The front end cover of a NEMA 17 stepper holds one rotor bearing and centres the stator. Our build is 2,000 motors a year, for dry indoor use.

z = 0 is the mounting face, +z into the motor.
- Outside: a mounting pilot for a 22 mm bore, up to 5 mm deep, and four M3 on a 31 mm square. The mounting screws reach 4.5 mm in.
- Stator: face at z = 10, 42.3 mm square with corners cut by 6.3 mm, bore 25 H6. Four M3 tie screws on the same square come from the rear and reach z = 5.8.
- Coils: they stand up to 5 mm out of the stator, between radius 14 and 19.
- Coil insulator: a sharp-cornered octagon, 38.2 mm across flats and square to the stator's sides, stands 3.5 mm out of the stator. Inside, it reaches in to radius 13.8.
- Bearing: Ø16 × 5, from z = −0.5; shaft Ø5.
- Rotor: Ø24.9, starting 1.5 mm inside the stator. The air gap is only 0.05 mm, so centring decides whether the motor runs.

The shape is a thin cup round a hollow hub. Die casting in A380 gives it directly, and the faces and fits are then machined from 0.5 mm of stock. Draft is 1.5° outside and 3.5° in the deep room for the coils. The cup's floor is 2.5 mm thick and its rim about 1.4 mm at the flats, with 0.7 mm between the room and the tie screws' threads.

The room is an octagon like the insulator, 39.5 mm across flats at the rim. At the insulator's front edge it clears the flats by 0.4 mm and the corners by 0.29 mm, enough for a room cast 0.13 mm small on each side and 0.1 mm off the turned lip. A room of 39 mm would clear the corners by only 0.02 mm, which is less than a casting varies.

With a 0.05 mm gap, the bearing must follow the stator's bore. The hub therefore ends in a lip of Ø24.99, 0.6 mm long, that enters that bore. Lip and Ø16 bearing seat are turned in one chucking, true within 0.02 mm. The lip stays 0.9 mm clear of the rotor.

The pilot is Ø21.97 × 2 mm. The bearing seat reaches 0.5 mm into it, and a 12 mm hole lets the shaft out.

The four M3 threads run right through. Mounting screws enter from the front and tie screws from the rear, with 1.3 mm between their tips.

The part in CadQuery (millimetres):

```python
"""Front bell."""

from math import dist, radians, sqrt, tan
import cadquery as cq

M3 = 3
LEAD, BREAK = 0.3, 0.2  # lead-in chamfer, edge break
SLIP = 0.03
BEARING_D = 16
FRAME, FRAME_CORNER, FRAME_R, MOTOR_SQUARE, MOTOR_PILOT, MOTOR_PILOT_L = 42.3, 6.3, 2, 31, 22, 2
FRONT_BELL = 10
STATOR_BORE = 25
LIP_FIT = 0.01
LIP_D = STATOR_BORE - LIP_FIT
BELL_FLOOR, BELL_ROOM, BELL_LIP, HUB_BORE, BELL_HOLE = 2.5, 39.5, 0.6, 22, 12
CAST_STOCK, OUTER_DRAFT, INNER_DRAFT, CAST_R = 0.5, 1.5, 3.5, 0.8
FRONT_SEAT, FRONT_HUB = -0.5, 5  # 625 bearing; from the bell's outer face

rim = FRONT_BELL + CAST_STOCK  # the cast rim, where the drafts start
top, lean = rim + BELL_LIP, 2 * tan(radians(INNER_DRAFT))
hub_d = STATOR_BORE + 2 * CAST_STOCK


def profile(*corners):
    """The half section of a round piece as (radius, z), from its corners (diameter, z) or (diameter, z, chamfer)."""
    spots, points = [(c[0] / 2, c[1]) for c in corners], []
    for k, (corner, here) in enumerate(zip(corners, spots)):
        if len(corner) == 2:
            points.append(here)
        else:
            for there in (spots[k - 1], spots[(k + 1) % len(spots)]):
                points.append(tuple(a + (b - a) * corner[2] / dist(here, there) for a, b in zip(here, there)))
    return points


def turned(*corners):
    return cq.Workplane("XZ").polyline(profile(*corners)).close().revolve(360, (0, 0, 0), (0, 1, 0))


def octagon(flats, corner, draft, z):
    """The section at z of a square with cut corners, which has its full size at the cast rim."""
    inset = (rim - z) * tan(radians(draft))
    return (
        cq.Sketch()
        .rect(flats - 2 * inset, flats - 2 * inset)
        .vertices()
        .chamfer(corner - (2 - sqrt(2)) * inset)
        .reset()
        .vertices()
        .fillet(FRAME_R - inset)
        .reset()
        .moved(cq.Location((0, 0, z)))
    )


def drafted(flats, corner, draft, low, high):
    return cq.Workplane("XY").placeSketch(octagon(flats, corner, draft, high), octagon(flats, corner, draft, low)).loft()


# A cup for the coils round a hub, with the lip that centres in the stack's bore
hub = turned(
    (hub_d + lean * (top - BELL_FLOOR), BELL_FLOOR),
    (hub_d + lean * (top - FRONT_BELL), FRONT_BELL),
    (LIP_D, FRONT_BELL),
    (LIP_D, FRONT_BELL + BELL_LIP, BREAK),
    (0, FRONT_BELL + BELL_LIP),
    (0, BELL_FLOOR),
)
bell = (
    drafted(FRAME, FRAME_CORNER, OUTER_DRAFT, 0, FRONT_BELL)
    .cut(drafted(BELL_ROOM, BELL_ROOM / (2 + sqrt(2)), INNER_DRAFT, BELL_FLOOR, rim))
    .union(hub)
    .faces("<Z[-2]")
    .edges()
    .fillet(CAST_R)
)

pilot = cq.Workplane("XY").circle((MOTOR_PILOT - SLIP) / 2).extrude(-MOTOR_PILOT_L).faces("<Z").edges().chamfer(LEAD)

# Cored hub, bearing seat with its lead-in, and the shaft's hole
bore = turned(
    (HUB_BORE, top),
    (HUB_BORE - lean * (top - FRONT_HUB), FRONT_HUB, CAST_R),
    (BEARING_D + 2 * LEAD, FRONT_HUB),
    (BEARING_D, FRONT_HUB - LEAD),
    (BEARING_D, FRONT_SEAT),
    (BELL_HOLE, FRONT_SEAT),
    (BELL_HOLE, -2 * MOTOR_PILOT_L),
    (0, -2 * MOTOR_PILOT_L),
    (0, top),
)

motor_holes = (
    cq.Workplane("XY")
    .rect(MOTOR_SQUARE, MOTOR_SQUARE, forConstruction=True)
    .vertices()
    .circle(M3 / 2)
    .extrude(FRONT_BELL)
)

result = bell.union(pilot).cut(bore).cut(motor_holes)
```
